- Job: hold the two long support legs of a pallet stacker parallel, so that their load rollers track straight.
- The legs are steel box sections, 100 wide and 60 high, with an 8 mm wall. Their inner faces are 530 mm apart, and their tops are 145 mm above the floor.
- Two of these pieces join the legs, 400 mm apart along them.
- Forks come down to 150 mm above the floor over this place, so nothing may stand higher than the legs. Underneath, keep 60 mm from the floor.
- Load: 3 kN along the piece when one leg is pushed sideways, and 0.6 kN·m of bending in plan at each end.
- Dry hall; painted with the chassis.
- 80 a year.

The legs fix the length at 530 mm, and the forks fix the top. A piece as deep as the legs ends flush with them and clears the floor by 85 mm, so I take the legs' own section: 100 × 60 × 8 box in S355, laid with its 100 mm side flat. One stock size then serves both, and each piece is a square saw cut.

Laid flat, it is stiffest in plan, where the legs try to shift. Its modulus there is about 52,000 mm³, so 0.6 kN·m gives 12 MPa. Stiffness and shared stock decide the size, not strength.

The ends butt against the legs' sides and are welded all round. That closes the tube, so one 20 mm hole in the underside lets air out during the last seam. It can't be seen from above and collects no dirt.

The part in build123d (millimetres):

```python
"""Cross tie, about its middle, which lies 115 above the floor; y runs along the piece and z is up."""

import math
from build123d import *

X, Y, Z = Vector(1, 0, 0), Vector(0, 1, 0), Vector(0, 0, 1)
CUT = Mode.SUBTRACT
LEG_Y = 315
LEG_W = 100
LEG_H = 60
LEG_T = 8


def side(y):
    """Sketch plane at y: points are (x, z), and it extrudes toward -y."""
    return Plane.XZ.offset(-y)


def outline(points):
    """A closed sketch through corners (u, v) or (u, v, radius)."""
    corners, path = [Vector(p[0], p[1]) for p in points], []
    for k, (corner, p) in enumerate(zip(corners, points)):
        if len(p) < 3 or not p[2]:
            path.append((corner,))
            continue
        a, b = (corners[k - 1] - corner).normalized(), (corners[(k + 1) % len(corners)] - corner).normalized()
        half = math.radians(a.get_angle(b)) / 2
        path.append((corner + a * (p[2] / math.tan(half)), corner + (a + b).normalized() * (p[2] / math.sin(half) - p[2]), corner + b * (p[2] / math.tan(half))))
    edges = []
    for here, after in zip(path, path[1:] + path[:1]):
        edges += [Edge.make_three_point_arc(*here)] if len(here) > 1 else []
        edges += [Edge.make_line(here[-1], after[0])] if (after[0] - here[-1]).length > 1e-6 else []
    return Face(Wire(edges))


def rect(u0, u1, v0, v1, r=0):
    return [(u0, v0, r), (u1, v0, r), (u1, v1, r), (u0, v1, r)]


def pegs(points, along, d, length, mode=Mode.ADD):
    with Locations(*[Plane(p, z_dir=along) for p in points]):
        Cylinder(d / 2, length, align=(Align.CENTER, Align.CENTER, Align.MIN), mode=mode)


def holes(points, along, d, depth):
    pegs(points, along, d, depth, CUT)


def tube_section(w, h, wall, r):
    """A rolled hollow section."""
    return outline(rect(-w / 2, w / 2, -h / 2, h / 2, r)) - outline(rect(wall - w / 2, w / 2 - wall, wall - h / 2, h / 2 - wall, r - wall))


LEG_R = 12
TIE_L = 2 * LEG_Y - LEG_W
GROMMET_HOLE = 20


def around(centre, offsets):
    return [(centre[0] + u, centre[1] + v, centre[2]) for u, v in offsets]


DOCK_CABLE = (-76, 0)
GUIDE_HOLES, DOCK_HOLES, DOCK_Y = [(0, -75), (0, 75)], [(-51, 0), (7, 0)], -100
tip = False

with BuildPart() as p:
    extrude(side(TIE_L / 2) * tube_section(LEG_W, LEG_H, LEG_T, LEG_R), TIE_L, dir=-Y)
    holes([(0, 0, -LEG_H / 2)], Z, 20, LEG_T)
    if tip:
        holes(around((0, 0, -LEG_H / 2), GUIDE_HOLES), Z, 5, LEG_T)
        for d, points in ((5, DOCK_HOLES), (GROMMET_HOLE, [DOCK_CABLE])):
            holes([(-LEG_W / 2, DOCK_Y + u, v) for u, v in points], X, d, LEG_T)

result = p.part
```
